Each post of a gantry loader stands on the workshop floor through this part, 200 of which are needed a year. Taking the post's centre as datum, a 140 mm square tube is welded on there, with 12 mm thick gussets reaching 90 mm out from its back and both sides; the foot of a sloping brace, 92 mm long and 80 mm wide, is centred 525 mm in front. The floor takes M16 anchors and is not level, so the post must be set upright before it is anchored. If the loader runs into an end stop, this post briefly takes 10 kN sideways, 2.46 m above the floor.

The footprint follows what is welded on: 780 × 330 mm reaches 175 mm behind the post and 605 mm in front, so gussets and brace all land on it with room for a weld.

The crash gives 10 kN × 2.46 m = 24.6 kN m. Six 18 mm anchor holes lie in two rows 266 mm apart. On levelling screws in the same two rows the plate tips over the far row, and on grout over about the same line; the other row has a lever of 266 mm and pulls 92 kN. Shared evenly that is 31 kN an anchor, but the post stands between the first two, 147 mm from one and 215 mm from the other, and the third is far off. The worst may then take 92 kN × 215/362 = 55 kN, which the anchors chosen on site must hold for that instant. The row lies 63 mm outside the post's face, so the 20 mm plate bends at 92 kN × 63 mm over 780 × 20²/6 mm³, about 110 MPa averaged along its length. Close to the post it is higher, so the crash case needs a test.

Four tapped M12 holes between the anchors take levelling screws. In the crash the one beside the post on the far side would carry most of the 92 kN on top of the anchors' preload, against a proof load of 49 kN in class 8.8, so the gap under the plate must be packed with grout before the loader runs. The plate is laser-cut from S235, which welds well to the tube; the anchor holes are drilled and the M12 tapped afterwards.

CAD program (FreeCAD, mm):

```python
"""Base plate. The origin is the middle of its underside; the post's centre is at x = -215, and the brace stands towards +x."""

import FreeCAD as App
import Part
from FreeCAD import Vector


def row(count, pitch, middle=0):
    return [middle + (k - (count - 1) / 2) * pitch for k in range(count)]


def grid(xs, ys):
    return [(x, y) for x in xs for y in ys]


BASE_L = 780
BASE_W = 330
BASE_T = 20
BASE_R = 10
ANCHOR_D, BASE_ROWS = 18, row(2, 266)  # for M16 floor anchors
ANCHORS = grid(row(3, 362), BASE_ROWS)
LEVELLERS = grid(row(2, 340), BASE_ROWS)


def drilled(shape, points, d, depth):
    return shape.cut([Part.makeCylinder(d / 2, depth, Vector(x, y, 0)) for x, y in points])


def rounded_plate(length, width, r, t):
    plate = Part.makeBox(length, width, t, Vector(-length / 2, -width / 2, 0))
    corners = [e for e in plate.Edges if e.BoundBox.ZLength > t / 2]
    return plate.makeFillet(r, corners)


part = rounded_plate(BASE_L, BASE_W, BASE_R, BASE_T)
part = drilled(part, ANCHORS, ANCHOR_D, BASE_T)
part = drilled(part, LEVELLERS, 12, BASE_T)

result = part
Part.show(result)
```
